A gas burner fires downward through a brittle ceramic plaque. This part cushions the plaque's edge and keeps flame from creeping round it.

- Datum: the burner's centre, at the level of the combustion chamber's rim.
- Plaque: 247 × 134 mm, corner radius 21, underside 2 mm above the rim. A steel cover presses it down.
- Below: the chamber's opening is 238.5 × 124 mm. Fibre boards line it, flush with the rim, and their inner faces leave 230.5 × 116 mm for the flame, with square corners.
- Around: a gasket with an opening of 261 × 148 mm, corner radius 22.
- The plaque's flame side reaches 900 °C.
- Renewed whenever the burner is opened; 30,000 a year for new boilers.

Close to a 900 °C face no rubber survives, and a hard packing would crack the plaque. Ceramic fibre felt stands the heat and gives way.

It is cut 3 mm thick and pressed to 2 mm, which takes up unevenness in the ceramic and the boards.

The opening is 232.5 × 118 mm with 14 mm corners. Along the sides it stays 1 mm back from the boards' inner faces, so no edge hangs in the flame there, yet the plaque still rests on 7 to 8 mm of felt. At the four corners the felt does hang out: its round crosses the boards' square corner by up to 4.4 mm, bare to the heat from below, and the boards back only about 3.5 mm of the felt under the plaque. The opening's corners must be cut to a 3 mm round instead of 14: 2 × √2 − 3 = −0.2 mm, so the felt then ends just behind the boards' corner, and the plaque keeps about 3.3 mm of felt there, all of it backed. The felt bridges the joint between boards and metal rim.

The outside is 260.6 × 147.6 mm with 22 mm corners. That fits the surrounding gasket with 0.2 mm to spare on each side, so the felt centres itself and needs no glue or holes. A steel-rule die cuts it in one stroke.

The part in CadQuery (millimetres):

```python
"""Plaque seal."""

import cadquery as cq

GAS_L, GAS_W = 238.5, 124  # the chamber's opening
PLAQUE = (247, 134, 12)
FELT = 3


def slab(size, r, height):
    """A rounded rectangle extruded up."""
    return cq.Workplane("XY").rect(*size).extrude(height).edges("|Z").fillet(r)


result = slab((PLAQUE[0] + 13.6, PLAQUE[1] + 13.6), 22, FELT).cut(
    slab((GAS_L - 6, GAS_W - 6), 14, FELT)
)
```
